- Joins a tractor wheel to the sleeve that slides on the axle.
- Datum: the axle's axis and the inner face of the wheel disc.
- Sleeve: steel tube, 48 mm outside, ending 3 mm beyond the datum face. The joint to it is permanent.
- Wheel disc: 3 mm sheet, flat from 50 to 141 mm across, with four 11 mm holes on a 105 mm circle. It must lie flat on this part.
- Bolts: M10 with 22.3 mm flanged heads, on the side away from the wheel disc.
- Load: up to 350 N m if one wheel has all the grip, both ways round, with shocks.
- Mud, water and stones.
- Two per machine: 6,000 a year.

A flat ring does this job, laser-cut from 8 mm S235, so that the bolt circle can change without a new tool. It is welded to the sleeve on the side away from the wheel, since a bead on the other face would hold the disc off. Both are powder-coated after that.

The outside is 136 mm. It stays within the flat of the wheel disc and leaves 4 mm of steel beyond the bolt heads. The bore is 48.2 mm, an easy fit that locates the ring for welding.

At 52.5 mm radius, 350 N m puts 350 / 0.0525 / 4 = 1.7 kN on each bolt. Against 8 mm of plate that is about 21 MPa of bearing pressure, if friction between the faces were lost. The 11 mm holes are larger than the thickness, as laser cutting likes.

The model, in CadQuery:

```python
"""Hub flange. Z is the axle's axis, pointing outward; the wheel disc lies on the face at z = 8, the bolt heads and the weld are at z = 0."""

import cadquery as cq

WHEEL_PCD = 105
SLEEVE_D = 48
HUB_FLANGE_T = 8

result = (
    cq.Workplane("XY")
    .circle(136 / 2)
    .circle((SLEEVE_D + 0.2) / 2)
    .extrude(HUB_FLANGE_T)
    .faces(">Z")
    .workplane(origin=(0, 0, HUB_FLANGE_T))
    .polarArray(WHEEL_PCD / 2, 0, 360, 4)
    .hole(11)
)
```
